- Two of these help to raise an instrument's lid through 80 degrees and hold it open.
- Torque needed from each: more than 66 N mm shut and 6 N mm open. Keep below 100 N mm, so that the lid rises gently.
- Datum: hinge axis, lid shut.
- It sits on a spacer 6 mm across and 8 mm long, between lid lugs 9.2 mm apart.
- Housing: a 1.6 mm hole, 3.35 mm behind the axis and, seen from the front, 3.9 mm left of the middle between the lugs, runs down through a 2.5 mm deck whose underside is 6 mm below the axis. The pocket's floor is 4.6 mm below the axis.
- Lid: a web presses down 4.8 to 6.3 mm in front of the axis, its underside 4.15 mm above it.
- Ethanol wiping. 8,000 a year.

Torque may fall by at most 94 N mm over the 80 degrees, so the coil has to be soft. With 1 mm wire and, with the lid half open, a mean diameter of 7.3 mm and about 7.3 working turns including the legs, the rate is 193,000 / (64 x 7.3 x 7.3) = 57 N mm per radian. Over 80 degrees that is 79 N mm. Wound to give 95 N mm shut, it still gives 16 N mm open.

The program draws the spring free, as it is to be wound. 95 N mm takes 96 degrees of winding, so the free spring's lid leg stands 51 degrees further in the opening direction than with the lid 45 degrees open. That makes 6 degrees less than 7 turns, 6.4 mm inside, with the two legs 6 degrees off pointing opposite ways. Wound to the shape it has with the lid 45 degrees open, it would give only 45 N mm shut, too little to lift the lid.

Bending stress shut is 32 x 95 / π, about 970 MPa, or 1,080 MPa with the coil's curvature. Hard-drawn 301 stainless takes that and resists ethanol.

The inside diameter is 6.3 mm with the lid half open. Shutting winds the coil tighter, to about 6.2 mm, still free on the spacer. At 1.1 mm pitch the coil is 8.7 mm long free and just under 9 mm shut, and fits between the lugs.

Both legs leave the coil at a tangent. The 6 mm leg drops into the housing's hole, and the 7 mm leg lies flat under the lid's web.

CAD program (build123d, mm):

```python
"""Hinge spring, drawn free, as it is wound. The hinge axis is z, pointing right; x points to the rear and y up. The housing's leg lies at z = 0."""

from build123d import *

LID_LEG = -6  # degrees past 7 turns; the shut lid winds it to 90
COIL_WIRE = 1
COIL_R = 3.72
COIL_TURNS = 7 + LID_LEG / 360
COIL_PITCH = 1.1
COIL_LEGS = (6, 7)
COIL_L = COIL_TURNS * COIL_PITCH

with BuildPart() as spring:
    with BuildLine():
        coil = Helix(COIL_PITCH, COIL_L, COIL_R)
        leg = Line(coil @ 0 - (0, COIL_LEGS[0]), coil @ 0)
        Line(coil @ 1, coil @ 1 + Vector(0, COIL_LEGS[1]).rotate(Axis.Z, LID_LEG))
    with BuildSketch(Plane(leg @ 0, z_dir=leg % 0)):
        Circle(COIL_WIRE / 2)
    sweep()

result = spring.part
```
